Four of these carry a drone's gas cylinder above its hub, 40 a year. Each stands between a 1.5 mm plate and the flat foot of a saddle 74 mm higher, with a 4.5 mm hole at each end for an M4 screw; 3.5 mm of saddle lies under the upper screw's head. The posts form a rectangle of 160 × 44 mm.

Cylinder, regulator and saddles weigh about 1.8 kg. A hard landing multiplies that by ten, and sharp flying pushes sideways with 25 N in all, at the cylinder's axis, 61.5 mm above the posts. The cylinder lies in a sponge lining in the saddles. A saddle may be unscrewed often, so its thread has to last.

The loads are small: 1.8 kg at ten times gravity is 177 N, or 44 N a post. Sideways, each post takes 6.3 N. Pushed along the cylinder, a saddle can tip in its sponge, so I count the post as held only at its foot: it bends with at most 6.3 × (74 + 61.5) = 854 N mm, about 10 MPa, which is still little for 6061. The thread decides the diameter instead.

I use 3/8 inch (9.525 mm) 6061 bar at its stock size, which leaves 2.8 mm of wall round an M4 thread and a broad face to stand on. Turning gives square ends and an exact 74 mm, so four posts carry both saddles level.

Both ends are alike, tapped 10.5 mm deep and chamfered 0.4 mm, so the post fits either way up. An M4 × 12 screw through the saddle engages 8.5 mm, more than twice its diameter, which suits repeated use in aluminium. The outside is anodised and the threads are masked.

The model, in CadQuery:

```python
"""Cradle post."""

import cadquery as cq

PITCH = {2: 0.4, 2.5: 0.45, 3: 0.5, 4: 0.7, 5: 0.8}
POST_D = 9.525
POST_LENGTH = 74
POST_CHAMFER = 0.4
POST_THREAD = (4, 10.5)  # size and depth


def tapped_hole(size, depth):
    """A blind thread downward from z = 0, drilled three pitches deeper."""
    drill = (
        cq.Workplane("XY")
        .circle((size - PITCH[size]) / 2)
        .extrude(-(depth + 3 * PITCH[size]))
    )
    return cq.Workplane("XY").circle(size / 2).extrude(-depth).union(drill)


def post(diameter, length, thread, depth):
    hole = tapped_hole(thread, depth)
    return (
        cq.Workplane("XY")
        .circle(diameter / 2)
        .extrude(length)
        .edges("%CIRCLE")
        .chamfer(POST_CHAMFER)
        .cut(hole.rotate((0, 0, 0), (1, 0, 0), 180))
        .cut(hole.translate((0, 0, length)))
    )


result = post(POST_D, POST_LENGTH, *POST_THREAD)
```
